Needed: the front half of a crossed roller bearing's inner ring, which carries a flat reducer's output gear, 2,000 a year. From the gear's seat, the split plane lies 4.7 mm back, in the middle of 3 mm rollers on a 51 mm circle. The gear centres here with a 38.19 mm spigot, 2 mm long, and squeezes a 0.6 mm O-ring to 0.45 mm. Twelve M2.5 bolts from the arm and two M2.5 screws come through the gear on a 42.5 mm circle. The ring's back half has a 38.2 mm recess 2.2 mm deep, and six M2 screws on the same circle reach 3.1 mm forward of the split. A seal's lip runs on 48 mm, 1.2 mm behind the seat. Inside, a flexing gear needs 35.6 mm. Tilt reaches 20 N m.

This half ring has a pilot at each end, so both neighbours centre on it. In front a 38.2 mm bore, 2.45 mm deep, takes the gear's spigot and the O-ring. Behind, a 38.19 mm spigot reaches 2 mm into the back half. The bore between is 36.4 mm, 0.4 mm clear of the flexing gear all round, which leaves the spigot a 0.9 mm wall.

Twenty threads share the 42.5 mm circle: fourteen M2.5 and six M2. All go right through, so they are simple to tap, but an arm's bolt must stop short of the split at 4.7 mm or it would push the halves apart.

The ring is turned from 100Cr6 tube. Only the half groove is hardened, so the threads stay soft. Rear pilot, split face and raceway are ground in one holding, and the front pilot in a second, trued to the first. The front rim is 48 mm for the seal and widens to 50.4 mm at the rollers. The 48 mm is plunge-ground in the second holding too, since spiral marks from turning could lead grease out under the lip.

CAD program (CadQuery, mm):

```python
"""Hat inner ring. The front half of the inner ring. It carries the circular spline; the load's twelve bolts pass through that and 4 deep into it.
+Z points to the front, and z = 0 lies 1 mm in front of the gear's seat, so the seat is at z = -1 and the split at z = -5.7"""

import math
import cadquery as cq

EDGE = 0.3  # lead-in on bores, spigots and outer edges
BREAK = 0.2  # on small edges
NICK = 0.1  # on the ends of thin walls
PILOT_PLAY = 0.01  # off the diameter of each spigot; spigots and their bores are ground
RING_SCREW_D = 2  # ISO 4762
HAT_SCREW_D = 2.5
TOOTH_WIDTH = 4
ROLLER_D = 3
VEE = ROLLER_D / math.sqrt(2) + 0.005
RING_GAP = 0.3  # from the pitch circle to each ring
FINE_CORD_ROOM = 0.45
HAT_BOLTS = 12
HAT_SPLINE_D = 48
HAT_MOUTH = 1
HAT_SPLINE_CIRCLE = 42.5
HAT_SPLINE_SCREWS, HAT_SPLINE_SCREW_ANGLE = 2, 90
HAT_SPLINE_SEAT = -1
HAT_SPIGOT_D, HAT_SPIGOT_END = 38.2, HAT_MOUTH - TOOTH_WIDTH - FINE_CORD_ROOM
HAT_RACE_D, HAT_RACE_Z = 51, -5.7
HAT_SHOULDER = -3.5
HAT_INNER_BORE = 36.4
RING_SPIGOT, RING_SCREWS = 2, 6  # centre and hold the inner ring's cap


def polar(radius, degrees):
    return radius * math.cos(math.radians(degrees)), radius * math.sin(math.radians(degrees))


def circle_of(diameter, count, start=0):
    return [polar(diameter / 2, start + 360 * k / count) for k in range(count)]


def between(count):
    """The start angle of a hole circle that has +X midway between two holes."""
    return 180 / count


HAT_SPLINE_BOLTS_AT = circle_of(HAT_SPLINE_CIRCLE, HAT_BOLTS, between(HAT_BOLTS))
HAT_SPLINE_SCREWS_AT = circle_of(HAT_SPLINE_CIRCLE, HAT_SPLINE_SCREWS, HAT_SPLINE_SCREW_ANGLE)
RING_SCREWS_AT = circle_of(HAT_SPLINE_CIRCLE, RING_SCREWS)


def broken(corners):
    """Corners (r, z) with their edges broken: a third number chamfers a corner."""
    path = []
    for before, (r, z, *size), after in zip(corners[-1:] + corners[:-1], corners, corners[1:] + corners[:1]):
        if size:
            for other in (before, after):
                t = size[0] / math.hypot(other[0] - r, other[1] - z)
                path.append((r + t * (other[0] - r), z + t * (other[1] - z)))
        else:
            path.append((r, z))
    return path


bore, spigot, end = HAT_INNER_BORE / 2, (HAT_SPIGOT_D - PILOT_PLAY) / 2, HAT_RACE_Z - RING_SPIGOT
land = HAT_RACE_D / 2 - RING_GAP  # the inner ring's rim
ring = (
    cq.Workplane("XZ")
    .polyline(broken([
        (HAT_SPIGOT_D / 2, HAT_SPLINE_SEAT, EDGE), (HAT_SPIGOT_D / 2, HAT_SPIGOT_END), (bore, HAT_SPIGOT_END, NICK),
        (bore, end, NICK), (spigot, end, EDGE), (spigot, HAT_RACE_Z),
        (HAT_RACE_D / 2 - VEE, HAT_RACE_Z), (land, HAT_RACE_Z + VEE - RING_GAP),
        (land, HAT_SHOULDER, BREAK), (HAT_SPLINE_D / 2, HAT_SHOULDER), (HAT_SPLINE_D / 2, HAT_SPLINE_SEAT, EDGE)]))
    .close()
    .revolve(360, (0, 0), (0, 1))
    .faces(">Z").workplane(origin=(0, 0, 0))
    .pushPoints(HAT_SPLINE_BOLTS_AT + HAT_SPLINE_SCREWS_AT).hole(HAT_SCREW_D)
    .pushPoints(RING_SCREWS_AT).hole(RING_SCREW_D)
)

result = ring
```
